The display and keys on the front of a motor drive need a hinged cover. The digits must be readable when it is shut.

From the drive's left side and bottom, with depth behind the front face: the recess runs from x 29.3 to the right edge at 70, and from y 129 to the top at 160, 7 deep. The front's right edge is bevelled, 5 wide by 2.5 deep. The hinge lies along x at y 157.2, depth 4.2: a 2 mm pin, 24 long, in a panel knuckle from x 43.6 to 61.6. A sprung, right-angled nub on the panel, at x 62.6 to 65.6, points at the hinge from behind, its tip 2 mm from the axis. From x 29.45, y 138.2 to 146.8, a slot 2.1 mm wide goes through the 1.8 mm recess floor. Along the recess's lower edge, from x 29.4 to 63 and up to y 130.1, stands a ledge on which the cover shuts; its top is at depth 1.8.

It should stay shut or open at 90°, and open at 3 to 4 N. Indoors, flame-retardant; 60,000 yearly.

Red digits shine through smoked polycarbonate while the keys stay hidden, and V0 polycarbonate is tough enough for a thin snap hook. It is injection moulded.

The cover is a 1.8 mm plate that follows the bevel, with a skirt along its right edge. The skirt stops short of the hinge, so that the pin goes in from the right; there the plate thins to 0.4 mm at its edge. Two ears, 3 mm wide, straddle the knuckle with 0.15 mm of play at each side. Their 2.2 mm holes turn freely on the pin. The right ear has a 2.5 mm radius and two right-angled notches, 90° apart. The nub drops 0.5 mm into one when shut and into the other when open.

A hook 1 mm thick and 6 mm wide runs from the left edge through the slot. Its barb catches about 0.45 mm under the floor, which strains the hook by about 1.2%. Both flanks slope, so it goes on and off by hand. The 3 to 4 N is to be tested. A notch in the right edge takes a fingernail.

The model, in CadQuery:

```python
"""Flap, shut. X and Y run from the drive's left side and bottom; Z runs forward, with the front face at z = 180, so depth is 180 - z."""

import math
import cadquery as cq

WIDTH, HEIGHT, DEPTH = 70, 160, 180
WALL, DEEP_DRAFT = 1.8, 0.5
BEVEL, BEVEL_DROP = 5, 2.5  # along the front's right edge
FLAP_LEFT, FLAP_LOW, RECESS_FLOOR = 29.3, 129, 173
HINGE = (157.2, 175.8)
KNUCKLE = (43.6, 61.6)
EAR_R = 2.5
EAR_W = 3
EAR_GAP = 0.15
PIN_D = 2
PIN_PLAY = 0.1
DETENT = 0.5
HOOK, HOOK_T, HOOK_TIP, HOOK_BARB = (140, 146), 1, 169.3, 0.6  # meant to let go at 3 to 4 N on the flap's lower edge
NAIL_NOTCH = (FLAP_LOW + 1.5, FLAP_LOW + 9.5, 1.5)


def drafted(z, limits, depth, taper, r=0):
    """A rectangular pad that narrows away from its plane."""
    x0, x1, y0, y1 = limits
    outline = cq.Sketch().rect(x1 - x0, y1 - y0)
    if r:
        outline = outline.vertices().fillet(r)
    return (
        cq.Workplane("XY", origin=((x0 + x1) / 2, (y0 + y1) / 2, z))
        .placeSketch(outline)
        .extrude(depth, taper=taper)
    )


def swung(point, angle):
    c, s = math.cos(math.radians(angle)), math.sin(math.radians(angle))
    return point[0] * c - point[1] * s, point[0] * s + point[1] * c


def front_bevel(drop=0):
    """The wedge in front of the bevel along the front's right edge."""
    x, z = WIDTH - BEVEL, DEPTH - drop
    return (
        cq.Workplane("XZ")
        .polyline([
            (x - BEVEL, z + BEVEL_DROP),
            (x + 2 * BEVEL, z - 2 * BEVEL_DROP),
            (x + 2 * BEVEL, z + BEVEL_DROP),
        ])
        .close()
        .extrude(3 * HEIGHT, both=True)
    )


def vee(turn, depth):
    """A right-angled tooth that points at the hinge's axis from below, or from where it is turned to."""
    root = EAR_R - DETENT
    return [(HINGE[0] + u, HINGE[1] + v) for u, v in (swung(p, turn) for p in ((0, -root), (-depth, -root - depth), (depth, -root - depth)))]


def flap_room():
    room = drafted(RECESS_FLOOR, (0, WIDTH - WALL, 0, 2 * HEIGHT), DEPTH - WALL - RECESS_FLOOR, DEEP_DRAFT)
    room = room.cut(front_bevel(WALL + 0.2))
    hinge_end = (WIDTH - BEVEL - 1, WIDTH + 1, HINGE[0] - EAR_R - 1.3, HEIGHT + 1)
    return room.union(drafted(RECESS_FLOOR, hinge_end, DEPTH - BEVEL_DROP - 0.4 - RECESS_FLOOR, 2))  # the skirt stops short of the hinge


FLAP_EDGE, BARB_Z = FLAP_LEFT + 0.3, RECESS_FLOOR - WALL - 0.5


def flap_hook():
    """It runs on from the flap's left edge. Both flanks of its barb slope, so that it goes on and off."""
    hook = (
        cq.Workplane("XZ", origin=(0, sum(HOOK) / 2, 0))
        .polyline([
            (FLAP_EDGE + 0.08, DEPTH - 1),
            (FLAP_EDGE, BARB_Z + HOOK_BARB),
            (FLAP_EDGE - HOOK_BARB, BARB_Z),
            (FLAP_EDGE + 0.2, HOOK_TIP),
            (FLAP_EDGE + HOOK_T, HOOK_TIP),
            (FLAP_EDGE + HOOK_T + 0.1, DEPTH - 1),
        ])
        .close()
        .extrude(HOOK[1] - HOOK[0], both=True)
    )
    inset = (DEPTH - HOOK_TIP) * math.tan(math.radians(DEEP_DRAFT))
    flanks = (
        cq.Workplane("YZ")
        .polyline([
            (HOOK[0], DEPTH),
            (HOOK[0] + inset, HOOK_TIP),
            (HOOK[1] - inset, HOOK_TIP),
            (HOOK[1], DEPTH),
        ])
        .close()
        .extrude(WIDTH)
    )
    return hook.intersect(flanks)


def ear(x, notches):
    body = (
        cq.Workplane("YZ", origin=(x, 0, 0))
        .moveTo(*HINGE)
        .circle(EAR_R)
        .extrude(EAR_W)
        .moveTo(HINGE[0], (HINGE[1] + DEPTH - 1) / 2)
        .rect(2 * EAR_R, DEPTH - 1 - HINGE[1])
        .extrude(EAR_W)
        .moveTo(*HINGE)
        .circle(PIN_D / 2 + PIN_PLAY)
        .cutThruAll()
    )
    for turn in notches:
        body = body.polyline(vee(turn, 2 * DETENT)).close().cutThruAll()
    return body


edge = RECESS_FLOOR + 0.3
nail_notch = cq.Workplane("XY", origin=(WIDTH - 2 * WALL, NAIL_NOTCH[0], edge)).box(
    2 * WALL, NAIL_NOTCH[1] - NAIL_NOTCH[0], NAIL_NOTCH[2], centered=False
)
flap = (
    drafted(edge, (FLAP_EDGE, WIDTH, FLAP_LOW + 0.3, HEIGHT), DEPTH - edge, DEEP_DRAFT, 0.8)
    .cut(front_bevel())
    .cut(flap_room())
    .cut(nail_notch)
    .union(flap_hook())
)
for x, notches in (KNUCKLE[0] - EAR_GAP - EAR_W, ()), (KNUCKLE[1] + EAR_GAP, (0, 90)):
    flap = flap.union(ear(x, notches))

result = flap
```
